A pair of these plates hangs a bench's tilting seat on the main hinge. Datum is the hinge axis; all distances are forward and down unless stated.

- Hinge: the plate turns on a 16.9 mm bush.
- Seat plate: 4 mm thick, its underside 18 mm above the axis, 150 long, centred 260 forward.
- Strut that holds the seat up: M12 bolt, 322 forward, 62 down, 2.4 kN in all.
- Leg-roller arm: M12 bolt, 372 forward, 62 down. A second M12 bolt in the arm, 70 mm from the first, must swing from 45 to 59 degrees below the horizontal and stop there. It pulls with 1.6 kN in all.
- The back pad's end swings past the hinge. Keep clear from 25 mm forward at axis height, or 16 mm forward at 51 down, out to 106 forward and to 62 down.
- The strut's pull pin: its boss, 24.7 mm in diameter, crosses the plane of one plate. With the seat level it stands 348 forward and 135 down; as the seat rises, it moves further down past the plate.

4,000 a year.

The pad's end decides the outline. A straight arm from hinge to seat would run through its path, so the plate dips: its upper edge passes 74 mm below the axis, 12 mm under the pad, and then rises in a wide curve to a 100 mm neck under the seat plate. Below the dip it is still 98 mm deep. Under the strut's bolt the lower edge is hollowed to a 55 mm radius, which leaves 12 mm to the pull pin's boss.

It is laser-cut from 4 mm S355, with large radii where it curves. A tab 60 mm long and 3 mm high enters the seat plate and sets the position for welding; it stays 1 mm below the pad's side.

The strut and arm holes are 12.4 mm, close on M12. The arm's second bolt runs in an arc slot of the same width, whose ends are the stops.

The 17 mm hinge hole is reamed after welding, so that both plates line up. It turns steel on steel on its bush, which is simple but will wear first.

The part in CadQuery (millimetres):

```python
"""Carrier plate."""

import math

import cadquery as cq

THIN = 4
M12_CLOSE = 12.4
BUSH_HOLE = 17
SEAT_PLATE_X = -260
SEAT_Y = 22
NECK, TAB = 100, (60, 3)
CARRIER_FRONT = [(-290, -12, 6), (-399, -14, 150), (-457, -133, 30), (-411, -164, 30), (-310, -62, 55)]
CARRIER_REAR = [(-139, -233, 220), (74, -97, 80), (14, 22, 21), (-24, 22, 21), (-8, -74, 28), (-210, -74, 78)]
STRUT_TOP = (-322, -62)
ARM_AT = (-372, -62)
ARM_DROP = 45
ARM_SWING = 14
ARM_STOP = 70


def rounded(corners):
    """An outline through corners (x, y, radius)."""
    wire = cq.Wire.makePolygon([cq.Vector(x, y, 0) for x, y, r in corners], close=True)
    for x, y, r in corners:
        if r:
            corner = min(wire.Vertices(), key=lambda v: math.hypot(v.X - x, v.Y - y))
            wire = wire.fillet2D(r, [corner])
    return wire


def around_arm(radius, angle):
    """The point at a radius and an angle in degrees about the arm's pivot."""
    a = math.radians(angle)
    return (ARM_AT[0] + radius * math.cos(a), ARM_AT[1] + radius * math.sin(a))


top = SEAT_Y - THIN
neck = [(SEAT_PLATE_X + NECK / 2, top, 0), (SEAT_PLATE_X - NECK / 2, top, 0)]

body = (
    cq.Workplane("XY")
    .add(rounded(neck + CARRIER_FRONT + CARRIER_REAR))
    .toPending()
    .extrude(THIN / 2, both=True)
)
tab = (
    cq.Workplane("XY")
    .center(SEAT_PLATE_X, top + TAB[1] / 2)
    .rect(*TAB)
    .extrude(THIN / 2, both=True)
)

# the arm's stop slot, an arc about its pivot
start = 180 + ARM_DROP
end = start + ARM_SWING
inner, outer = ARM_STOP - M12_CLOSE / 2, ARM_STOP + M12_CLOSE / 2
slot = (
    cq.Workplane("XY")
    .moveTo(*around_arm(outer, start))
    .threePointArc(around_arm(outer, (start + end) / 2), around_arm(outer, end))
    .tangentArcPoint(around_arm(inner, end), relative=False)
    .threePointArc(around_arm(inner, (start + end) / 2), around_arm(inner, start))
    .tangentArcPoint(around_arm(outer, start), relative=False)
    .close()
    .extrude(THIN, both=True)
)

result = (
    body.union(tab)
    .cut(slot)
    .faces(">Z")
    .workplane(origin=(0, 0, 0))
    .hole(BUSH_HOLE)
    .faces(">Z")
    .workplane(origin=(0, 0, 0))
    .pushPoints([STRUT_TOP, ARM_AT])
    .hole(M12_CLOSE)
)
```
